On the right rear of a slotted-block toy car, three blocks in a row each show a mushroom pin on top, 4.1 mm across and 2.8 mm high, at 15 mm spacing, and we need a tail fin that slides over all three by hand and ties the blocks into one beam. From the middle pin's foot, a wing's underside passes 30.3 mm up at 15 mm to the rear and rises forward at 15 degrees, while a lug of the motor housing ends 7.4 mm up, 13.4 mm ahead, over the inner edge of the blocks. A hand on one side of the motor can press that lug down with up to 50 N. Yearly need: 30,000.

Three pins in line ask for one groove with equal grip on each. The foot is 45 mm long and 15 mm wide, and its groove is parallel over the middle 34 mm, practically to the far edges of the outer pins' heads. Only its ends are drafted. Two cores form it, and they are pulled while the closed mould still holds the foot.

The foot is 7.5 mm high at its middle, so its top lies just under the lug and takes the 50 N before the motor moves far. Spare system grooves run along its top and inner side.

Above it stands a blade 1.8 mm thick, leaning inward and curling over at 30.7 mm. At full length it would hit the wing, so the rear edge is raked at 40 degrees.

I mould it in ABS, for a clean, stiff visible face.

The model, in build123d:

```python
"""Right fin."""

from functools import cache
from math import radians, tan
from build123d import *

DRAFT = 0.6  # on deep faces along a mould's pull; grooves that grip go without
GRID = 15
HALF = GRID / 2
GROOVE_D = 4
MOUTH = 3
FLAT_GROOVE = 3.2  # depth of the flat-bottomed groove in thin blocks; it clears the mark of the gate on a pin
CORE_L = 12  # a groove's core, from the middle of the block out
SEAM = 0.2
FIN_L, FIN_WALL, FIN_SLOPE = 45, 1.8, 40
FIN_SPARE_GROOVE = 2.9  # depth of the unused groove on top of its foot
FIN_LINE = [(7.5, 3.5), (4.8, 10), (1, 29.5), (-4.5, 30.7)]  # outer face: out from the middle of the foot, up


@cache
def groove_section(flat=False, depth=FLAT_GROOVE):
    """A groove in a face at x = 0 that looks toward +x."""
    with BuildSketch() as section:
        with Locations((-GROOVE_D / 2, 0)):
            Circle(GROOVE_D / 2)
        Rectangle(MOUTH, MOUTH)
        if flat:
            Rectangle(2 * depth, 2 * GROOVE_D, mode=Mode.INTERSECT)
    return section.sketch


@cache
def groove(flat=False, length=GRID):
    """The room of a groove along z, right through a block."""
    with BuildPart() as room:
        extrude(groove_section(flat), amount=length / 2, both=True)
    return room.part


def groove_core(at, face, way, length=CORE_L, flat=False, draft=0):
    """The room of a groove that runs from the point at toward way, in a face that looks toward face."""
    with BuildPart() as core:
        with BuildSketch(Plane(at, x_dir=face, z_dir=way)):
            add(groove_section(flat))
        extrude(amount=length, taper=-draft)
    return core.part


def long_groove(grip, half, flat=False):
    """The room of a long groove along z: parallel to grip from its middle each way, and drafted from there to its ends."""
    with BuildPart() as room:
        add(groove(flat, 2 * grip))
        for way in SIDES:
            add(groove_core((0, 0, way * grip), (1, 0, 0), (0, 0, way), half - grip, flat, DRAFT))
    return room.part


def fin_rake():
    """What is cut off behind the raked rear edge of a tail fin."""
    rise = FIN_L * tan(radians(FIN_SLOPE))
    with BuildPart() as rake:
        with BuildSketch(Plane.ZY):
            Polygon((-FIN_L / 2, HALF), (FIN_L / 2, HALF + rise), (-FIN_L / 2, HALF + rise), align=None)
        extrude(amount=GRID, both=True)
    return rake.part


def fin_groove():
    """The groove under a fin's foot; it grips all three pins alike."""
    return Rot(0, 0, -90) * long_groove(GRID + GROOVE_D / 2, FIN_L / 2, flat=True)


def make_left_fin():
    """Along z, which points forward; its foot is grooved below, on top and in its inner side, and stands on y = 0."""
    inner = [(x - FIN_WALL * a, y - FIN_WALL * b) for (x, y), (a, b) in zip(FIN_LINE[:0:-1], ((0.2, 1), (0.85, 0.85), (1, 0.2)))]
    with BuildPart() as fin:
        with BuildSketch() as section:
            Polygon((-HALF, 0), (HALF, 0), *FIN_LINE, *inner, (inner[-1][0] + 0.4, HALF), (-HALF, HALF), align=None)
            for corner, radius in ((FIN_LINE[2], 5), (inner[1], 5 - FIN_WALL), (FIN_LINE[1], 12)):
                fillet(section.vertices().sort_by_distance((*corner, 0))[0], radius)
            with Locations(Location((-HALF, HALF / 2), 180)):
                add(groove_section(), mode=Mode.SUBTRACT)
            with Locations(Location((0, HALF), 90)):
                add(groove_section(flat=True, depth=FIN_SPARE_GROOVE), mode=Mode.SUBTRACT)
        extrude(amount=FIN_L / 2, both=True, taper=DRAFT)
        add(fin_groove(), mode=Mode.SUBTRACT)
        with BuildSketch():  # the seam along its foot
            with Locations(FIN_LINE[0]):
                Rectangle(2 * SEAM, 2 * SEAM, rotation=45)
        extrude(amount=FIN_L / 2, both=True, taper=-DRAFT, mode=Mode.SUBTRACT)
        add(fin_rake(), mode=Mode.SUBTRACT)
        with BuildSketch(Plane.XY.offset(FIN_L / 2), Plane.XY.offset(-FIN_L / 2)):
            with Locations((4.4, HALF / 2)):
                SlotOverall(5, 2.2, rotation=100)
        extrude(amount=GRID, both=True, taper=DRAFT, mode=Mode.SUBTRACT)
    return fin.part


SIDES = (-1, 1)  # the two ways along the groove, from its middle

with BuildPart() as fin:
    add(make_left_fin().mirror(Plane.YZ))

result = fin.part
```
